This part gives a robot car of 850 g its grip on hard indoor floors. The car steers by skidding, so the tyre is often dragged sideways.

- Rim: a barrel 50 mm across between two flanges 53 mm across. The flanges' inner faces are 23.6 mm apart and their outer faces 26 mm. Datum: the axle and the rim's middle plane.
- Rolling diameter 67 mm, which sets the car's height. Width at most 30 mm.
- Load 2 N in normal use, 25 N when a hand leans on the car. Drive torque up to 0.08 N m, at about 160 rpm.
- Customers fit it by hand, without glue, and it must not creep round the rim.
- Mass at most 30 g.
- 160,000 a year.

Fitting by hand without glue calls for a part that stretches over a flange and grips by itself, so the tyre is pressed in natural rubber.

Its two beads have a bore of 48.4 on the 50 mm barrel. That 3 % stretch, with the flanges on either side, holds it; I expect slip at about 0.5 N m, well above the 0.08 of drive, to be tested.

Between the beads the tyre is hollow, 5.5 deep over the barrel. Filling that would add about 20 g and pass the mass limit. The crown is 2.2 thick under the tread and the sides about 1.9. The rubber strips off the core that forms the hollow.

The tread is 0.8 deep, in 25 equal pitches of hooked ribs and shoulder spirals, turned half round from one side to the other. Its grooves face outward all round, so the tool's tread ring opens in four segments. The tyre is 26.6 wide and covers the flanges' edges.

The part in build123d (millimetres):

```python
"""Tyre."""

from build123d import *

TYRE_R = 33.5
RIM_W, FLANGE_R, FLANGE_T, BARREL_R = 26, 26.5, 1.2, 25
TYRE_W, TREAD_DEPTH, TREAD_PITCHES = 27, 0.8, 25
TYRE_GRIP = 0.8  # the beads are stretched 3 % over the barrel, and slip at about 0.5 N m
SIDE_RINGS = (28, 28.9)
TREAD_ROOT, SPIRAL_LAG = 30.6, 5  # the shoulder ribs lag by this angle
TREAD_HOOK = [(1.2, -3.7), (-5.2, -3.7), (-6.5, -2.3), (-6.5, 0.9), (-3.2, 3.6), (-3.2, 0), (-2.8, -0.4), (1.6, -0.4), (1.6, -1.6), (-3.5, -1.6), (-4.4, -0.6), (-4.4, 1.1), (-5.3, 0.3), (-5.3, -1.8), (-4.6, -2.5), (1.2, -2.5)]
TREAD_SPIRAL = [(-12.8, 3.6), (-8.6, 3.6), (-7.4, 2.4), (-7.4, -2.4), (-8.6, -3.6), (-12.6, -3.6), (-12.6, 1.5), (-9.5, 1.5), (-9.5, -1.4), (-10.6, -1.4), (-10.6, 0.4), (-11.5, 0.4), (-11.5, -2.4), (-8.6, -2.4), (-8.6, 2.4), (-12.8, 2.4)]


def tyre_section(depth):
    """The tyre's section, with its crown lowered by depth."""
    bore, bead, side, crown = BARREL_R - TYRE_GRIP, RIM_W / 2 - FLANGE_T, TYRE_W / 2 - depth / 4, TYRE_R - depth
    rings = [corner for r in SIDE_RINGS for corner in ((r - 0.25, side), (r, side - 0.25), (r + 0.25, side))]
    outside = [(bore, bead - 2.8), (bore, bead - 0.6), (BARREL_R, bead), (FLANGE_R + 0.1, bead + 0.1), (FLANGE_R + 0.1, 12.8), (27.4, side), *rings, (crown - 1.2, side), (crown, 4)]
    inside = [(30.5, 4), (30, 9.6), (28.8, 11.4), (27.4, bead - 2.2)]
    with BuildSketch(Plane.XZ) as section:
        Polygon(*outside, *[(r, -z) for r, z in outside[::-1] + inside[::-1]], *inside, align=None)
        fillet([v for v in section.vertices() if abs(v.X - crown + 1.2) < 0.01], 3 - depth)
    return section.sketch


root = Plane(origin=(TREAD_ROOT, 0, 0), x_dir=(0, 0, 1), z_dir=(1, 0, 0)).location
with BuildPart(mode=Mode.PRIVATE) as ribs:
    for way in (1, -1):
        for outline, lag in ((TREAD_HOOK, 0), (TREAD_SPIRAL, SPIRAL_LAG)):
            with BuildSketch(Rot(0, 0, way * lag) * root):
                Polygon(*[(way * a, way * b) for a, b in outline], align=None)
            extrude(amount=4)
    revolve(Rot(0, 0, -30) * tyre_section(0), axis=Axis.Z, revolution_arc=60, mode=Mode.INTERSECT)
with BuildPart() as tyre:
    revolve(tyre_section(TREAD_DEPTH), axis=Axis.Z)
    with PolarLocations(0, TREAD_PITCHES):
        add(ribs.part)

result = tyre.part
```
